To know how far a gripper is open, we read a magnet on the axis of its left crank. The trouble is that the crank's axle has a head in that very place. Heights are from the crank's upper face.

- Axle head: 7 mm across, top at 3.1 mm. It stands still while the crank swings 64° under it.
- Drive pin: 2.5 mm across, 9 mm from the axis, standing 2.25 mm out of the crank and turning with it.
- Magnet: disc 6 × 1 mm, glued in, centred on the axis.
- Sensor board: underside at 5.6 mm. The magnet should come close but never touch.

The part is glued to the crank and carries no load but its own. It must not disturb the field. 300 a year.

The holder has to bridge a head that doesn't turn with it, so it is a small cap on the crank. Nylon leaves the field alone, and printing makes the hollow shape without a tool, which suits 300 a year.

The cap is 10 mm across. Underneath, a pocket 7.6 mm wide and 3.3 mm high clears the axle head by 0.3 mm at the side and about 0.2 mm on top. On top is a pocket of 6.1 × 1 mm for the magnet, with 0.9 mm of roof between the two. The whole is 5.2 mm high, so the magnet lies flush and 0.4 mm under the board.

A foot 5 mm wide and 2.5 mm thick reaches out to the drive pin, which sits in a 2.6 mm hole. The pin sets the cap's distance from it, but the flat glue face centres nothing: until the glue sets, the cap can swing about the pin and carry the magnet up to 0.3 mm to either side of the axis, where the pocket meets the axle head. So put glue only under the foot's outer end, round the pin, where none can creep to the axle head and lock the crank. Then swing the cap gently to both stops and let it set midway; the glue keeps it there. The exact angle doesn't matter, since the sensor is zeroed after assembly.

The part in FreeCAD (millimetres):

```python
"""Magnet holder. Stands on the crank and arches over the head of its axle; the drive pin clocks it.
z = 0 is the middle of the crank's thickness, 2.925 mm below its upper face."""

import FreeCAD as App
import Part
from FreeCAD import Vector

EDGE = 0.3  # added to the axle head's radius and height for its pocket
DOWEL_D = 2.5
AXLE_L = 6
AXLE_HEAD = (7, 3)
END_PLAY = 0.15
CRANK_T = AXLE_L - END_PLAY
DRIVE_PIN = App.Rotation(Vector(0, 0, 1), 102).multVec(Vector(9, 0, 0))
MAGNET_D, MAGNET_T, HOLDER_D, HOLDER_TOP = 6, 1, 10, 8.1  # on the left crank's axis, under the angle sensor

foot = CRANK_T / 2
axis = Vector(0, 0, foot)
pin = DRIVE_PIN + axis

# arm from the axle's axis to a round end about the drive pin
along = DRIVE_PIN * (DOWEL_D / DRIVE_PIN.Length)
across = Vector(-along.y, along.x, 0)
outline = Part.Wire([
    Part.LineSegment(axis - across, pin - across).toShape(),
    Part.Arc(pin - across, pin + along, pin + across).toShape(),
    Part.LineSegment(pin + across, axis + across).toShape(),
    Part.LineSegment(axis + across, axis - across).toShape(),
])
arm = Part.Face(outline).extrude(Vector(0, 0, DOWEL_D))
arm = arm.cut(Part.makeCylinder(DOWEL_D / 2 + 0.05, DOWEL_D, pin))

holder = arm.fuse(Part.makeCylinder(HOLDER_D / 2, HOLDER_TOP - foot, axis)).removeSplitter()
holder = holder.cut(Part.makeCylinder(AXLE_HEAD[0] / 2 + EDGE, AXLE_HEAD[1] + EDGE, axis))
holder = holder.cut(Part.makeCylinder(MAGNET_D / 2 + 0.05, MAGNET_T, Vector(0, 0, HOLDER_TOP - MAGNET_T)))

result = holder.removeSplitter()
Part.show(result)
```
